- Rear support of an eight-tube roller pump, fixed to an upright bulkhead.
- Origin: rotor middle; x rearward along its axis, z up.
- Bulkhead: 8 mm thick, front face x 86, hole 44.6. The motor behind it has a 38.1 pilot, 1.6 high, and M4 screws at y, z ±23.57. The pump must stay up without it.
- Rotor bearing: 16 x 5, front face x 46. Coupling: diameter 19, x 59.5 to 81.5, set screws at x 64.5 and 76.5.
- Track: hinged at x 52, z −19 on 5 mm shoulder screws, arms 30.5 apart, underside 7 below the hinge. It opens 70° downward and must stop there.
- Pump top: underside z 24, rear edge x 74.
- Track sensor: 4 x 20, y −21, z 8, tip x 52.5.
- Loads: hinge 51 N down, bearing 48 N up, hand 50 N up at x −67.
- Ahead of x 61: within y ±34, z −62 to 37.
- Ethanol wiping. 300 a year.

Bearing, coupling and motor share one axis, so a single block of 6061-T6 keeps them in line. It is milled from front and back and anodised black.

- **Motor centring:** a 44 mm collar passes through the bulkhead, and its 38.13 mm seat takes the motor's pilot. At 7.8 mm it is 0.2 mm shorter than the plate is thick, so the motor still sits on the bulkhead.
- **Hinge:** a boss 30.2 mm wide fits between the track's arms with 0.15 mm a side. It also holds the bearing, in a 16.01 mm seat.
- **Open stop:** a 5 mm lug with its top at z −56 catches the track at 70°.
- **Fixing:** two M4 threads at z −52 hold the pump before the motor is on. A 50 N upward push acts 153 mm from the bulkhead; with 90 mm from the top edge to these screws, they share 85 N.
- **Access:** 4 mm cross holes reach the coupling's set screws.
- **Pump top:** it lies on a milled step, located by two pins. The step's shoulder stands at x 74.3, which leaves a gap of 0.3 mm behind the top's rear edge. At x 74 there would be none, and with ordinary milling errors the top might not go down over its pins.

The model, in CadQuery:

```python
"""Pump mount."""

from math import cos, radians, tan
import cadquery as cq

PITCH = {2.5: 0.45, 3: 0.5, 4: 0.7, 6: 1, 8: 1.25}
press = 0.02
nema23 = (56.4, 56, 38.1, 6.35)
nema23_holes = [(x, y) for x in (-23.57, 23.57) for y in (-23.57, 23.57)]
roof = 24
roof_end = 74
roof_gap = 0.3  # behind the pump top, so that only its pins locate it
roof_screws = [(53, 0), (67, -10), (67, 10)]
mount_dowels = [(67, -20), (67, 20)]
dowel_d = 3
dowel_sunk = 6
bearing_x = 46
bearing_w = 5
bearing_seat = 16.01
track_half = 23
track_bottom = -26
hinge_at, boss_half, mount_x, mount_half, mount_z = (52, 0, -19), 15.1, (61, 86), 33, (-65, 38)
mount_screws, collar_d, collar_l, pilot_seat = [(y, -52) for y in (-22, 22)], 44, 7.8, nema23[2] + 0.03
coupling_screws = (64.5, 76.5)
guard_at, guard, guard_screw_x = (hinge_at[0] + 0.5, -21, 8), (4, 20), 65.5  # senses the shut track
track_swing = 70
lug_z = round(hinge_at[2] - (hinge_at[2] - track_bottom) / cos(radians(track_swing)) - (hinge_at[0] - bearing_x) * tan(radians(track_swing)), 2)


def block(x, y, z):
    """A box between two limits on each axis."""
    return cq.Workplane("XY", origin=(x[0], y[0], z[0])).box(x[1] - x[0], y[1] - y[0], z[1] - z[0], centered=False)


def both(half):
    return -half, half


def rod(d, x, y=0, z=0):
    """A rod along the X axis between two limits."""
    return cq.Workplane("YZ", origin=(x[0], y, z)).circle(d / 2).extrude(x[1] - x[0])


def holes(plane, origin, points, d, deep):
    """Holes that go in against the plane's normal."""
    return cq.Workplane(plane, origin=origin).pushPoints(points).circle(d / 2).extrude(-deep)


def tapped(plane, origin, points, d, deep):
    return holes(plane, origin, points, d, deep).union(
        holes(plane, origin, points, d - PITCH[d], deep + 2 * PITCH[d])
    )


def dowelled(plane, origin, points, d, deep, fit=-press):
    return holes(plane, origin, points, d + fit, deep).union(
        holes(plane, origin, points, d - 0.2, deep + 1)
    )


back = mount_x[1]
mount = (
    block(mount_x, both(mount_half), mount_z)
    .union(block((bearing_x, mount_x[0]), both(boss_half), both(roof)))
    .union(block((bearing_x, mount_x[0]), both(track_half), (lug_z - 5, lug_z)))  # the open track lies on this lug
    .cut(block((0, roof_end + roof_gap), both(mount_half), (roof, mount_z[1])))
)

# collar that centres the motor, bearing seat, coupling room, sensor seat and fixing holes
mount = (
    mount.union(rod(collar_d, (back, back + collar_l)))
    .cut(rod(pilot_seat, (back + collar_l - 2, back + collar_l)))
    .cut(rod(22, (back - 28, back + collar_l)))
    .cut(rod(bearing_seat, (bearing_x, bearing_x + bearing_w)))
    .cut(rod(13, (bearing_x, bearing_x + 20)))
)
guard_side = (0, -mount_half, guard_at[2])
mount = (
    mount.cut(rod(guard[0] + 0.1, (guard_at[0], guard_at[0] + guard[1] + 2), guard_at[1], guard_at[2]))
    .cut(holes("XZ", guard_side, [(guard_screw_x, 0)], 3, mount_half + guard_at[1]))
    .cut(holes("XZ", guard_side, [(guard_screw_x + 12, 0)], 13, mount_half + guard_at[1] + guard[0]))
)
mount = (
    mount.cut(dowelled("XY", (0, 0, roof), mount_dowels, dowel_d, dowel_sunk))
    .cut(holes("ZX", (0, mount_half, 0), [(0, x) for x in coupling_screws], 4, mount_half))
    .cut(tapped("YZ", (back, 0, 0), nema23_holes, 4, 8.5))
    .cut(tapped("YZ", (back, 0, 0), mount_screws, 4, 10))
    .cut(tapped("XY", (0, 0, roof), roof_screws, 4, 10))
    .cut(tapped("XZ", (hinge_at[0], -boss_half, hinge_at[2]), [(0, 0)], 4, 10))
    .cut(tapped("ZX", (hinge_at[0], boss_half, hinge_at[2]), [(0, 0)], 4, 10))
)

result = mount
```
